A tall steel column of folded 1.2 mm sheet, open at the back between two 20 mm lips, has to be joined to a 5 mm base plate. Please design the piece that closes the column's lower end and takes the bolts.

Taking the centre of the column's section as datum, the inside measures 203.6 mm across and 97.6 mm front to back, with 1.5 mm corner radii. Four M8 bolts come up through the base at ±75 mm across and ±30 mm front to back. They must tighten from below with nothing held inside the column. The piece must sit flush with the column's end.

The worst load is a push near the top that puts 86 N m on the joint, front to back. It stands indoors, on floors that get mopped. 300 a year.

Front to back the bolts are only 60 mm apart, so 86 N m pulls 717 N on each of two. Each front bolt lies about 19 mm from the column's front wall. That bends the plate by some 13.5 N m, which over a 50 mm width is about 180 MPa in 3 mm steel. At the column's own 1.2 mm it would be over 1,100 MPa, so the flange is a separate 3 mm plate of S235.

The rear bolts have no wall behind them, as the lips start 8 mm further out; the side walls are 27 mm away. With 717 N that would be 256 MPa, over the steel's 235. But a push that pulls on the rear pair heels the column on its front wall, 80 mm from them, so each takes 538 N. That is 14.4 N m, or about 192 MPa over the same 50 mm, before the lips take their share.

It is a flat laser-cut blank of 203.4 × 97.4 mm with 1.5 mm corners. That leaves 0.1 mm all round: the thin channel can be clamped against it, squared by it and welded with hardly any gap to fill.

The four holes are 10.5 mm, not bolt clearance, because they locate the collars of M8 weld nuts on the upper face. The bolts then go in from below with one tool. Flange and column are powder coated together after welding, with the nuts' threads plugged: the bolts must run in them, and earth the base through them.

The model, in CadQuery:

```python
"""Foot flange."""

import cadquery as cq

THIN = 1.2
BEND_R = 1.5
COLUMN_W = 206
COLUMN_D = 100
FLANGE_T, FLANGE_GAP, FLANGE_BOLTS, WELD_NUT_PILOT = 3, 0.1, (150, 60), 10.5  # the open channel springs, and is clamped to the flange for welding

flange = (
    cq.Workplane("XY")
    .rect(COLUMN_W - 2 * (THIN + FLANGE_GAP), COLUMN_D - 2 * (THIN + FLANGE_GAP))
    .extrude(FLANGE_T)
    .edges("|Z")
    .fillet(BEND_R)
    .faces(">Z")
    .workplane(origin=(0, 0, FLANGE_T))
    .rarray(*FLANGE_BOLTS, 2, 2)
    .hole(WELD_NUT_PILOT)
)

result = flange
```
